Short water cylinder that curls a toy excavator's bucket. It lies along the top of the stick, in full view, and its piston should be visible.

All lengths run from its pivot axis toward the bucket. Bearings of 3.28 mm start 3.5 mm either side of the middle, and pocket walls stand at 7 mm. The cap is 4.8 mm long, 11.7 mm over its ribs, for an 11.2 mm bore; its face moves from 5.2 to 17.2 mm. A 1.4 mm flange follows it.

Moving rockers pass 8.8 mm either side near the open end. The two collar halves there, 14 mm inside, therefore have their wide clips above and below. Their 2.05 × 4.85 mm windows face sideways, and 0.8 mm deep pockets lie in the joint, all 1.7 mm behind the mouth.

The hose, 4 × 2.6 mm, comes along the stick from behind. Worst pressure is 8.2 bar. Quantity: 60,000 a year.

With the hose coming from straight behind, the nozzle can continue the barrel's own axis. The hose then needs no bend at the pivot, and the 1.3 mm passage runs in line with the bore. Two barbs and a shoulder hold the hose.

The piston moves only 12 mm, so the mouth is 23.8 mm from the pivot. That includes cap, flange and 0.4 mm to spare.

At the open end, width is what counts. The barrel is 13.8 mm thick, with a 1.3 mm wall. Between the pocket walls at the pivot that leaves 0.1 mm a side. Its two main lugs face sideways and reach 8.1 mm from the axis, inside the rockers' 8.8 mm. The lower pair, 0.65 mm high, stands above and below in the collar's joint, and keeps the halves from being prised apart.

I injection mould it in clear polycarbonate over a polished core without draft. The wall sees only 0.82 × 5.6 / 1.3 = 3.5 MPa. The 3.2 mm trunnions share 81 N, so a narrow 6 mm neck keeps their free length short.

The model, in FreeCAD:

```python
"""Bucket barrel."""

import math
import FreeCAD as App
import Part
from FreeCAD import Vector

RIB_DRAFT = 0.6
BORE_DRAFT = 0.55  # long pegs and journals taper so that their steel draws
LEAD = 0.3  # chamfer on the ends of pegs
TRUNNION_D = 3.2
TRUNNION_L = 7.5
BUCKET_RAM_PIN = (44.5, 23.3)
ROCKER_PIN, BUCKET_PIVOT, ROCKER_L, LINK_L, EAR_L = (72, 0), (84, -2), 23, 20, 13
BUCKET_TRAVEL = (-33, 35)


def point(p):
    return complex(*p[:2])


def turned(p, degrees):
    a = math.radians(degrees)
    return p * complex(math.cos(a), math.sin(a))


def meeting(a, ra, b, rb):
    """Where the circles about a and b cross, left of the way from a to b."""
    d = abs(b - a)
    along = (ra * ra - rb * rb + d * d) / (2 * d)
    return a + (b - a) / d * complex(along, math.sqrt(ra * ra - along * along))


def link_ends(bucket):
    ear = point(BUCKET_PIVOT) + turned(EAR_L, bucket)
    return meeting(point(ROCKER_PIN), ROCKER_L, ear, LINK_L), ear


def bucket_ram(bucket):
    return point(BUCKET_RAM_PIN), link_ends(bucket)[0]


def span(ends):
    return abs(ends[1] - ends[0])


SLAVE_BORE = 11.2
BARREL_WALL = 1.3
NECK_D = 6
MOUTH_LEAD = 0.5
HOSE_D = 4
NOZZLE_SEAT, NOZZLE_END, NOZZLE_TIP_D, NOZZLE_D, BARB_D, BARBS, PASSAGE_D = 4, 10, 2.5, 3.3, 3.6, (5.6, 7.8), 1.3  # for polyurethane tube 4 x 0.7, of 2.6 bore
SEAL_L = 4.8
FLANGE_T = 1.4
LUG = (1.8, 4.6)
LUG_AT = -1.7
LUG_H = 1.2
SIDE_LUG, SIDE_LUG_H = (1.8, 3.6), 0.65
SPARE = 0.4
START = 5.2
STROKE = span(bucket_ram(BUCKET_TRAVEL[0])) - span(bucket_ram(BUCKET_TRAVEL[1]))
MOUTH = START + SEAL_L + FLANGE_T + STROKE + SPARE


def path(points):
    """Lines through (x, y), with an arc at each (x, y, radius)."""
    spots, edges, corners = [Vector(p[0], p[1], 0) for p in points], [], []
    for k, (p, here) in enumerate(zip(points, spots)):
        if len(p) < 3:
            corners.append([here])
            continue
        back = (spots[k - 1] - here).normalize()
        on = (spots[(k + 1) % len(spots)] - here).normalize()
        half, middle = back.getAngle(on) / 2, (back + on).normalize()
        corners.append([here + back * (p[2] / math.tan(half)),
                        here + middle * (p[2] * (1 / math.sin(half) - 1)),
                        here + on * (p[2] / math.tan(half))])
    for k, corner in enumerate(corners):
        if len(corner) == 3:
            edges.append(Part.Arc(*corner).toShape())
        edges.append(Part.LineSegment(corner[-1], corners[(k + 1) % len(corners)][0]).toShape())
    return Part.Wire(edges)


def round_body(profile):
    """A profile of (radius, height) turned about the x axis."""
    face = Part.Face(path([(p[1], p[0], *p[2:]) for p in profile]))
    return face.revolve(Vector(0, 0, 0), Vector(1, 0, 0), 360)


def trunnion(way):
    r = TRUNNION_D / 2
    tip = r - TRUNNION_L * math.tan(math.radians(BORE_DRAFT))
    direction = Vector(0, way, 0)
    peg = Part.makeCone(r, tip, TRUNNION_L - LEAD, Vector(0, 0, 0), direction)
    lead = Part.makeCone(tip, tip - LEAD, LEAD, direction * (TRUNNION_L - LEAD), direction)
    return peg.fuse(lead)


def bore_profile():
    """Without draft, so that the seal is squeezed alike all the way."""
    r = SLAVE_BORE / 2
    return [(0, START), (r, START), (r, MOUTH - 1.4), (r + MOUTH_LEAD, MOUTH), (0, MOUTH)]


def waterway():
    """The bore with its passage, and the hole in the nozzle."""
    r, length = (PASSAGE_D + 1) / 2, START + 1
    passage = Part.makeCone(r, r - length * math.tan(math.radians(RIB_DRAFT)), length,
                            Vector(START, 0, 0), Vector(-1, 0, 0))
    hole = Part.makeCylinder(PASSAGE_D / 2, NOZZLE_END - 1, Vector(-NOZZLE_END, 0, 0), Vector(1, 0, 0))
    return [round_body(bore_profile()), passage, hole]


def nozzle_profile():
    """A shoulder for the hose to stop on, two barbs, and a tip that is thinner than the hose's bore."""
    (first, second), shank, barb = BARBS, NOZZLE_D / 2, BARB_D / 2
    return [(0, 0), (HOSE_D / 2, 0), (HOSE_D / 2, NOZZLE_SEAT), (shank, NOZZLE_SEAT), (shank, first), (barb, first), (barb, first + 0.3), (shank, second - 0.6), (shank, second),
            (barb, second), (barb, second + 0.3), (NOZZLE_TIP_D / 2, NOZZLE_END), (0, NOZZLE_END)]


def make_bucket_barrel():
    """Two lugs stand in the collar's windows; two more in its joint keep the piston from prising the halves apart."""
    r, neck, end = SLAVE_BORE / 2 + BARREL_WALL, NECK_D / 2, MOUTH
    body = round_body([(0, -2.9), (neck, -2.5, 1), (neck, START - 1.7), (r, START - 1.2, 1.2), (r, end), (0, end)])
    parts = []
    for way in (-1, 1):
        parts.append(trunnion(way))

        length, width = LUG
        height = r / 2 + LUG_H
        y = r / 2 if way > 0 else -r - LUG_H
        parts.append(Part.makeBox(length, height, width, Vector(end + LUG_AT - length / 2, y, -width / 2)))

        length, width = SIDE_LUG
        height = r / 2 + SIDE_LUG_H
        z = r / 2 if way > 0 else -r - SIDE_LUG_H
        parts.append(Part.makeBox(length, width, height, Vector(end + LUG_AT - length / 2, -width / 2, z)))
    parts.append(round_body([(radius, -out) for radius, out in nozzle_profile()]))
    body = body.multiFuse(parts).removeSplitter()
    for room in waterway():
        body = body.cut(room)
    return body.removeSplitter()


result = make_bucket_barrel()
Part.show(result)
```
